- Two batteries, 31 kg together, stand in a welded steel tub at the rear of a tracked tug. This part keeps them from sliding forward.
- Datum: the floor's top face on the tub's centre line. The floor is 6 mm steel.
- The batteries lean on the part through a foam strip glued to it, 80 mm long and 25 mm high, centred 17 mm above the floor.
- The tub's two side walls have their inner faces 266 mm apart. While the hull is put together, something has to hold them at that distance, and this part is well placed to do it.
- Load: 900 N on the rearward face, from the batteries at 3 g.
- Wet and salty at times.
- 40 a year.

The push comes low, so a low upright plate is enough. It is laser-cut from 6 mm S355 and welded to the floor.

The middle is 100 mm long and 30 mm high. This backs the whole foam strip, which ends 29.5 mm above the floor. The load bends the plate with 900 × 17 = 15,300 N mm. Over a section of 100 × 6² / 6 = 600 mm³ that is 26 MPa.

Toes 12 mm high run out on both sides to a total of 266 mm. Their ends touch the tub's walls and set the distance during welding. They stay low because they carry no foam.

Two 30 mm tenons, 90 mm either side of the middle, pass through the floor and fix the plate's place.

The part in CadQuery (millimetres):

```python
"""Battery stop. Its toes set the width of the tub.

Drawn lying flat: x runs across the tub from its centre line, y up from the floor's top face, z rearward through the plate.
"""

import cadquery as cq

TENON_L = 30
FLOOR_T = 6
TUB_T = 3
TUB_Y = 136
POST_T = 6
STOP_BAR_L = 100
STOP_BAR_H = 30
STOP_BAR_TOE = 12
STOP_TENON_Y = 90

bar = (
    cq.Workplane("XY")
    .box(STOP_BAR_L, STOP_BAR_H, POST_T, centered=(True, False, False))
    .edges("|Z and >Y")
    .fillet(6)
)
toes = cq.Workplane("XY").box(
    2 * (TUB_Y - TUB_T), STOP_BAR_TOE, POST_T, centered=(True, False, False)
)
tenons = (
    cq.Workplane("XY")
    .pushPoints([(-STOP_TENON_Y, 0), (STOP_TENON_Y, 0)])
    .rect(TENON_L, 2 * FLOOR_T)
    .extrude(POST_T)
)
stop = bar.union(toes).union(tenons)

result = stop
```
